- A pair of upright shafts guides a small screw lift. This is one of them; 40 are needed a year.
- Datum: the top face of the lift's base plate.
- Below: a 20 mm H7 seat, 3 mm deep, in the base. Above: a like seat, 3 mm deep, in the head plate, whose underside is at 410 mm.
- Each plate has a 9 mm hole on the axis; an M8 screw reaches 18 mm past the floor of the seat.
- A recirculating ball bush for a 20 mm shaft, 80 mm long, runs over 308 mm of stroke.
- The shafts also hold the head plate at its height.
- Worst load: the drive stalls with 680 N on something caught 175 mm out from the plane of the two shafts.
- Indoors, some dust, thousands of strokes a week.

Steel balls run straight on the surface, so it must be hard and ground: hardened shaft steel, 20 mm h6, bought as bar and cut. The core stays soft enough to tap.

The stall gives 680 N x 0.175 m = 119 N m, or 60 N m for each shaft. At worst all of it is felt close to one end, where the M8 hole leaves a section modulus of 765 mm³: 78 MPa, well inside what this steel stands.

The length is 416 mm: 410 between the plates and 3 into each seat. Square-faced ends then set the distance between base and head, and the seats set the position, so the screws only clamp.

Both ends are turned square, chamfered by 1 mm to enter seat and bush without cutting the seals, and tapped M8, 20 mm deep. They are alike, so either may stand below. The bush runs over 388 of the 410 mm, so turning a worn shaft end for end gains nothing; turned a little about its axis, it gives the balls fresh tracks.

The model, in FreeCAD:

```python
"""Guide shaft, upright; its lower end is at z = 0, 3 mm below the top face of the base plate."""

import FreeCAD as App
import Part
from FreeCAD import Vector

UP = Vector(0, 0, 1)
DOWN = Vector(0, 0, -1)
PITCH = {3: 0.5, 4: 0.7, 5: 0.8, 6: 1, 8: 1.25, 12: 1.75, 16: 2}


def span(middle, width):
    return (middle - width / 2, middle + width / 2)


def run(start, length):
    return tuple(sorted((start, start + length)))


def size(ends):
    return ends[1] - ends[0]


def inset(ends, by):
    return (ends[0] + by, ends[1] - by)


TUBE = 40
HEM_Z = 100
DECK_Z, DECK_T = 600, 10
LOWER_Z, UPPER_Z = HEM_Z + TUBE / 2, DECK_Z - DECK_T - TUBE / 2
RIGHT_RAIL_Z = span(UPPER_Z, TUBE)
WIDE_CROSS_Z = span(LOWER_Z, TUBE)
POST_Z = (WIDE_CROSS_Z[1], RIGHT_RAIL_Z[0])
LIFT_BASE_Z = run(POST_Z[0], 20)
LIFT_HEAD_Z = (570, 585)
SHAFT_D = 20
SHAFT_SEAT = 3
SHAFT_Z = inset((LIFT_BASE_Z[1], LIFT_HEAD_Z[0]), -SHAFT_SEAT)


def thread(d, depth, point, way):
    """A blind thread, drilled three pitches deeper."""
    bore = Part.makeCylinder(d / 2, depth, point, way)
    core = round(d - PITCH[d] + 0.001, 1)
    return bore.fuse(Part.makeCylinder(core / 2, depth + 3 * PITCH[d], point, way))


d = SHAFT_D
length = size(SHAFT_Z)
screw = 8
depth = 20
edge = 1

bar = Part.makeCylinder(d / 2, length)
bar = bar.makeChamfer(edge, [e for e in bar.Edges if isinstance(e.Curve, Part.Circle)])
bar = bar.cut(thread(screw, depth, Vector(0, 0, 0), UP))
bar = bar.cut(thread(screw, depth, Vector(0, 0, length), DOWN))

result = bar.removeSplitter()
Part.show(result)
```
